Needed 600 times a year, this fixed pin carries a belt idler inside a 12 mm thick sliding plate, in a cleanroom vehicle. The idler is 25 mm wide, turns on two ball bearings of 10 mm bore and 5 mm width at its ends, and must stay centred in a notch 29 mm wide; on either side of the notch the plate has a groove 10.1 mm wide, open at the top, whose floor lies on the pin's axis, 6 mm below the plate's face, and which runs out to 33 mm from the centre, with an M4 thread at 22 mm. The belt pulls along the plate, square to the pin, with up to 540 N in each of its two strands.

The pin must hold the bearings and still lie inside the plate. So it is round in the middle and flat at its ends: turned from stainless bar, 10 mm in diameter and 56 mm long, then milled from both sides.

Each end is a tongue 3 mm thick whose underside lies on the pin's axis, and so rests on the groove's floor. A button head 2.2 mm high on top of it ends 0.8 mm below the plate's face. The flats also stop the pin from turning.

Two circlip grooves, with inner edges 25 mm apart, keep the idler centred. The round part ends at 14.4 mm from the centre, 0.1 mm before the plate begins. It is thus 28.8 mm long in a notch 29 mm wide. At the full 29 mm it would have no play, and a pin that is a hair too long would not drop in. 0.8 mm of it still stands outside each circlip groove.

Each tongue takes 540 N. Even if only the screws held it, its root would see 540 x 7.6 mm/41.5 mm³ = 99 MPa, about half the yield of 304. Stainless steel needs no coating that could wear off under the bearings.

The part in build123d (millimetres):

```python
"""Idler pin. Along Z, centred on the origin; its flattened ends lie in the sliding plate's grooves, which open toward +X."""

from math import hypot
from build123d import *

def grid(us, vs):
    return [(u, v) for u in us for v in vs]


def both(size):
    return (-size, size)


CLEAR = {3: 3.4, 4: 4.5, 5: 5.5, 6: 6.6}
CLIP_D = 9.6
CLIP_W = 1.1
IDLER_W = 25
IDLER_SHAFT = 10
IDLER_PIN_HALF = 28
IDLER_PIN_ROUND = IDLER_W / 2 + 1.9  # 0.1 short of the plate on either side, so that the pin drops into the notch
IDLER_PIN_SCREW = 22
IDLER_PIN_T = 3
UP = (0, 0, 1)
FAR = (0, 1, 0)
AHEAD = (1, 0, 0)
ADD, CUT, CENTRE = Mode.ADD, Mode.SUBTRACT, [(0, 0)]


def outline(points):
    """A polygon; a third number rounds that corner."""
    with BuildSketch() as sketch:
        Polygon(*[p[:2] for p in points], align=None)
        for u, v, radius in (p for p in points if len(p) > 2 and p[2]):
            fillet(min(sketch.vertices(), key=lambda c: hypot(c.X - u, c.Y - v)), radius)
    return sketch.sketch


def oblong(u0, u1, v0, v1, radius=0):
    return outline([(u0, v0, radius), (u1, v0, radius), (u1, v1, radius), (u0, v1, radius)])


def discs(diameter, points):
    with BuildSketch() as sketch:
        with Locations(*points):
            Circle(diameter / 2)
    return sketch.sketch


def across(axis, at):
    return {"X": Plane.YZ.offset(at), "Y": Plane.XZ.offset(-at), "Z": Plane.XY.offset(at)}[axis]


def pad(sketch, start, end, axis="Z", mode=ADD):
    """Extrudes a sketch between two places on an axis."""
    extrude(across(axis, min(start, end)) * sketch, abs(end - start), dir={"X": AHEAD, "Y": FAR, "Z": UP}[axis], mode=mode)


def pocket(sketch, start, end, axis="Z"):
    pad(sketch, start, end, axis, CUT)


def boss(diameter, start, end, points=CENTRE, axis="Z"):
    pad(discs(diameter, points), start, end, axis)


def drill(diameter, start, end, points=CENTRE, axis="Z"):
    pocket(discs(diameter, points), start, end, axis)


def flattened_ends(half, round_half, screw):
    """Both ends of a pin along Z become tongues, whose undersides lie on its axis."""
    for side in (-1, 1):
        for x0, x1 in ((-IDLER_SHAFT, 0), (IDLER_PIN_T, IDLER_SHAFT)):
            pocket(oblong(x0, x1, *both(IDLER_SHAFT)), side * round_half, side * half)
    drill(CLEAR[4], 0, IDLER_PIN_T, grid([0], both(screw)), "X")


def circlip_places(centres):
    return [centre + z for centre in centres for z in both((IDLER_W + CLIP_W) / 2)]


def circlip_grooves(centres):
    for z in circlip_places(centres):
        revolve(Plane.XZ * oblong(CLIP_D / 2, IDLER_SHAFT, z - CLIP_W / 2, z + CLIP_W / 2), Axis.Z, mode=CUT)


with BuildPart() as pin:
    boss(IDLER_SHAFT, *both(IDLER_PIN_HALF))
    circlip_grooves([0])
    flattened_ends(IDLER_PIN_HALF, IDLER_PIN_ROUND, IDLER_PIN_SCREW)

result = pin.part
```
